Needed: the main deck of a racing quadcopter, which clamps four arms from above and carries the electronics. Positions in mm from the frame's centre, x forward.

- Arms run out beneath it to motors at (±67.5, ±90); cover each to about 77 from its motor.
- M3 arm screws arrive from below at (±20.3, ±21.8). Their threads must stay in the plate when an arm is changed.
- Flight boards: 30.5 square for M3 or 20 square for M2, about the centre.
- Video transmitter: 20 square for M2 or 25.5 square for M1.6, centred at x -52.5.
- Posts on top, with M3 screws from below, at (-75.5, ±16) and (-30, ±15).
- Two longer posts, 5.4 across their corners, rise from the plate below at (29, ±12); the deck's front edge must clear them.
- Leads need places to be tied down.
- 17 N thrust on each arm lifts the plate's edge with about 64 N.
- Propellers, 130 across, turn about the motor axes.
- 1,000 a year, for outdoor use.

The deck is routed from 2.5 mm phenolic laminate. It doesn't conduct, which suits a plate with bare boards above it.

For the arm screws I choose knurled press nuts in 4.2 mm seats. Their flanges lie on top, so a screw from below pulls each nut into the plate, and it stays there when an arm is changed.

Four lobes cover the arm roots. Behind them the plate narrows to 33.6 mm, enough for the 25.5 mm transmitter square, and widens to 38 mm at the rear posts. That is well inside the 25 mm a side which the propellers leave.

The board holes are 3.1 mm for M3 and 2.2 mm for M2, and the post holes 3.2 mm. Three 1.8 mm holes take thin cord to tie leads down; a common small cable tie, 2.5 mm wide, doesn't pass. Windows lighten the plate between the patterns, with corners of at least 1.2 mm radius for a 2 mm cutter.

The part in CadQuery (millimetres):

```python
"""Mid plate."""

import cadquery as cq
import math

PLATE_T = 2.5
M3_CLOSE = 3.1
M3_FREE = 3.2
M2_FREE, M1_6_FREE = 2.2, 1.8
CLAMP_AT = (20.3, 21.8)  # an arm's own screw; the buyer's stack screw is its second
REAR_POST_AT = (-75.5, 16)
MID_POST_AT = (-30, 15)
STACK, SMALL_STACK = 30.5, 20  # flight controller standards: 30.5 x 30.5 for M3, 20 x 20 for M2
VIDEO_X, VIDEO_M2, VIDEO_M1_6 = -52.5, 20, 25.5  # video transmitter standards: 20 x 20 and 25.5 x 25.5
SIDE_TIE_AT, CENTRE_TIE_AT = (0, 18.2), (-18.5, 0)  # small holes to tie leads down
MID_OUTLINE = [(19.5, 0, 14), (25.5, 13, 10), (27.8, 24, 5), (19.5, 29.5, 6), (8, 22, 16), (-8, 22, 16), (-22.5, 29.7, 7),
               (-33.5, 16.8, 20), (-63.5, 16.8, 5), (-67.5, 19, 4), (-79, 19, 2.5), (-81.8, 8, 3), (-81.8, 4, 1.5), (-76, 0, 3)]
MID_FRONT_WINDOW = [(-23, 0, 1.5), (-27, 5.3, 2), (-33.5, 7.2, 1.5), (-37, 0, 2)]
MID_REAR_WINDOW = [(-50.5, 0, 1.3), (-67.7, 8.2, 1.5), (-71.5, 0, 4)]
MID_SIDE_WINDOW = [(-62.5, 12.1, 1.2), (-50.7, 12.1, 2), (-42.5, 2.6, 1.2)]
NUT_SEAT_D = 4.2


def mirrored(half):
    """The whole of an outline that is symmetric about the centre line."""
    half = [c for c in half if c[1] or c[2]]
    return half + [(x, -y, r) for x, y, r in reversed(half) if y]


def flipped(corners):
    return [(x, -y, r) for x, y, r in reversed(corners)]


def pair(*places):
    return [(x, side * y) for x, y in places for side in (1, -1)]


def four(place):
    return pair(place, (-place[0], place[1]))


def shape(corners):
    """The closed wire of an outline of rounded corners."""
    points = [cq.Vector(x, y) for x, y, _ in corners]
    sketch = cq.Workplane("XY")
    for i, (_, _, r) in enumerate(corners):
        corner = points[i]
        back = (points[i - 1] - corner).normalized()
        ahead = (points[(i + 1) % len(points)] - corner).normalized()
        half_angle = back.getAngle(ahead) / 2
        setback = r / math.tan(half_angle)
        start = corner + back * setback
        middle = corner + (back + ahead).normalized() * (r / math.sin(half_angle) - r)
        end = corner + ahead * setback
        sketch = sketch.lineTo(start.x, start.y) if i else sketch.moveTo(start.x, start.y)
        sketch = sketch.threePointArc((middle.x, middle.y), (end.x, end.y))
    return sketch.close()


plate = shape(mirrored(MID_OUTLINE)).extrude(PLATE_T)
for window in mirrored(MID_FRONT_WINDOW), mirrored(MID_REAR_WINDOW), MID_SIDE_WINDOW, flipped(MID_SIDE_WINDOW):
    plate = plate.cut(shape(window).extrude(PLATE_T))

result = (
    plate.faces(">Z").workplane(origin=(0, 0, PLATE_T))
    .pushPoints(four(CLAMP_AT)).hole(NUT_SEAT_D)
    .pushPoints(pair(REAR_POST_AT, MID_POST_AT)).hole(M3_FREE)
    .rarray(STACK, STACK, 2, 2).hole(M3_CLOSE)
    .rarray(SMALL_STACK, SMALL_STACK, 2, 2).hole(M2_FREE)
    .pushPoints(pair(SIDE_TIE_AT) + [CENTRE_TIE_AT]).hole(M1_6_FREE)
    .center(VIDEO_X, 0)
    .rarray(VIDEO_M2, VIDEO_M2, 2, 2).hole(M2_FREE)
    .rarray(VIDEO_M1_6, VIDEO_M1_6, 2, 2).hole(M1_6_FREE)
)
```
